This is the top plate of a small tracked robot; it ties the two side plates together and carries up to 2.3 kg of the owner's equipment. From its centre, with x toward the rear, it bolts to tabs below, which reach in to y ±62.5 from x ±22.5 to ±70, through M3 screws at x ±31.5 and ±61, y ±67.5, and the tracks run beyond y ±82.5. It must leave 170 x 110 mm clear of those screws, and take a standard servo (body 40.7 x 20.2 mm, M3 screws on 48 to 49.5 x 10) and a 9 g servo (23.2 x 12.4 mm, M2 screws to 28.6 apart), both hanging clear of motors that lie across the chassis from x -43 to -18. Two forward-facing lamp holders with M12 threads and 17.5 mm washers also mount on it. Use is indoors, and 3,000 are needed a year.

At 3,000 a year with this many openings, laser cutting needs no dedicated tool, so the deck is one 2 mm sheet of 5052 aluminium, folded once and anodised black. It measures 195 x 150 mm, which leaves 7.5 mm to each track. With 2.3 kg at mid-span, the line with most openings still has about 124 mm of metal and sees about 9 MPa.

The standard servo's window is 41.2 x 21 mm at x 7.5, so its front edge is 15 mm behind the motors. The small servo's window is 24 x 12.6 mm at x -74.5, ahead of them. Notches in both windows take the servo screws.

The lamps need an upright face, so a 105 mm wide lip folds down 82° at the front. Its 12.4 mm holes lie 11 mm from the end of the bend, so the washers sit on flat metal. Slots, small holes and 14 mm ports fill the rest for boards and leads. Eight of the 3.5 mm holes, at x ±38.5 and ±54.5, lie at y ±58.5, where a 7 mm washer below clears the tabs by 0.5 mm. Only 4 mm further out, at y ±62.5, the tabs would half cover them and they would take no screw.

The model, in CadQuery:

```python
"""Deck."""

import cadquery as cq

SHEET, BEND_R = 2, 2  # the deck
M3_CLEAR = 3.4
DECK_L = 195
DECK_W = 150
DECK_CORNER = 10
LIP_W, LIP_L, LIP_CORNER, LIP_ANGLE = 105, 26, 13, 82
LAMP_Y, LAMP_DROP, LAMP_HOLE = 29, 11, 12.4
DECK_SCREW_X, DECK_SCREW_Y = (-61, -31.5, 31.5, 61), 67.5
CORNER_HOLE = (87.5, 65)
GROUP_X, GROUP_HOLES = 46.5, ((14.5, 43.5), (8, 48.5), (8, 58.5))  # the outermost leave room for a 7 mm washer beside the side plates' tabs
MOUNT_D, BOARD_D, GROMMET_D, PORT_D = 3.5, 2.8, 7.5, 14
MOUNT_HOLES = ((-77, 41), (-16, 41), (-10, 67), (10, 67), (25, 0), (51, 0), (56, 7), (61, 0))  # these four lists are mirrored across the deck
HORN_HOLES = ((27, 10.5), (34, 3.5), (34, 10.5), (34, 17.5), (41, 0), (41, 10.5))
GROMMET_HOLES = ((-70.5, 31), (-46.5, 36.5))
PORTS = ((0, 43), (74, 0))
BOARD_HOLES = ((-62, 25.5), (-62, 20.5), (-49.5, 18.5), (-22.5, 18.5), (-16, 20.5), (-16, 25.5), (-38, -11.5),
               (-62, -20.5), (-57.5, -24), (-37, -24), (-30, -24), (-22.5, -24), (-16, -20.5))
DECK_SLOTS = (  # x, y, length, width, angle; mirrored across the deck
    (-87.5, 0, 83, 3.5, 90), (87.5, 0, 83, 3.5, 90), (-45.5, 0, 29, 2.8, 90), (0, 57.5, 22, 3, 0), (31, 33, 22, 3, 0),
    (-80, 58, 19, 3, 45), (80, 58, 19, 3, -45))
SERVO_X, SERVO_WINDOW, SERVO_PITCH = 7.5, (21, 41.2), 10  # takes a standard servo (S3003, MG996R): body to 40.7 x 20.2
SERVO_NOTCH = (49.5 + M3_CLEAR, M3_CLEAR)  # overall length, width: four M3 screws on 48 to 49.5 x 10
MICRO_X, MICRO_WINDOW, MICRO_NOTCH = -74.5, (12.6, 24), (31, 2.4)  # takes a 9 g servo (SG90, MG90S): body to 12.4 x 23.2, two M2 screws to 28.6 apart


def across(points):
    """The points with their mirror images across the middle line."""
    return sorted({(x, side * y) for x, y in points for side in (1, -1)})


def deck_plate():
    plate = cq.Workplane("XY").rect(DECK_L, DECK_W).extrude(SHEET).edges("|Z").fillet(DECK_CORNER)
    plate = cq.Workplane("XY").newObject(plate.vals())
    groups = [(end * GROUP_X + way * x, y) for end in (1, -1) for way in (1, -1) for x, y in GROUP_HOLES]
    corners = [(end * CORNER_HOLE[0], CORNER_HOLE[1]) for end in (1, -1)]
    for d, places in ((M3_CLEAR, across((x, DECK_SCREW_Y) for x in DECK_SCREW_X)), (MOUNT_D, across([*MOUNT_HOLES, *groups, *corners])),
                      (BOARD_D, [*across(HORN_HOLES), *BOARD_HOLES]), (GROMMET_D, across(GROMMET_HOLES)), (PORT_D, across(PORTS))):
        plate = plate.pushPoints(places).circle(d / 2).cutThruAll()
    for x, y, length, width, angle in DECK_SLOTS:
        for side in (1, -1) if y else (1,):
            plate = plate.pushPoints([(x, side * y)]).slot2D(length, width, side * angle).cutThruAll()
    notches = [(SERVO_X + side * SERVO_PITCH / 2, 0) for side in (1, -1)]
    return (
        plate
        .pushPoints([(SERVO_X, 0)]).rect(*SERVO_WINDOW).cutThruAll()
        .pushPoints(notches).slot2D(*SERVO_NOTCH, 90).cutThruAll()
        .pushPoints([(MICRO_X, 0)]).rect(*MICRO_WINDOW).cutThruAll()
        .pushPoints([(MICRO_X, 0)]).slot2D(*MICRO_NOTCH, 90).cutThruAll()
    )


def lip_plate():
    """The lip, from the end of its bend toward -x."""
    return (
        cq.Workplane("XY", origin=(0, 0, BEND_R))
        .moveTo(-LIP_L / 2, 0).rect(LIP_L, LIP_W).extrude(SHEET)
        .edges("|Z and <X").fillet(LIP_CORNER)
        .pushPoints(across([(-LAMP_DROP, LAMP_Y)])).circle(LAMP_HOLE / 2).cutThruAll()
    )


bend = (
    cq.Workplane("YZ", origin=(-DECK_L / 2, 0, 0))
    .moveTo(0, SHEET / 2).rect(LIP_W, SHEET)
    .revolve(LIP_ANGLE, (0, -BEND_R, 0), (-1, -BEND_R, 0))
)
lip = lip_plate().rotate((0, 0, 0), (0, 1, 0), -LIP_ANGLE).translate((-DECK_L / 2, 0, -BEND_R))

result = deck_plate().union(bend).union(lip)
```
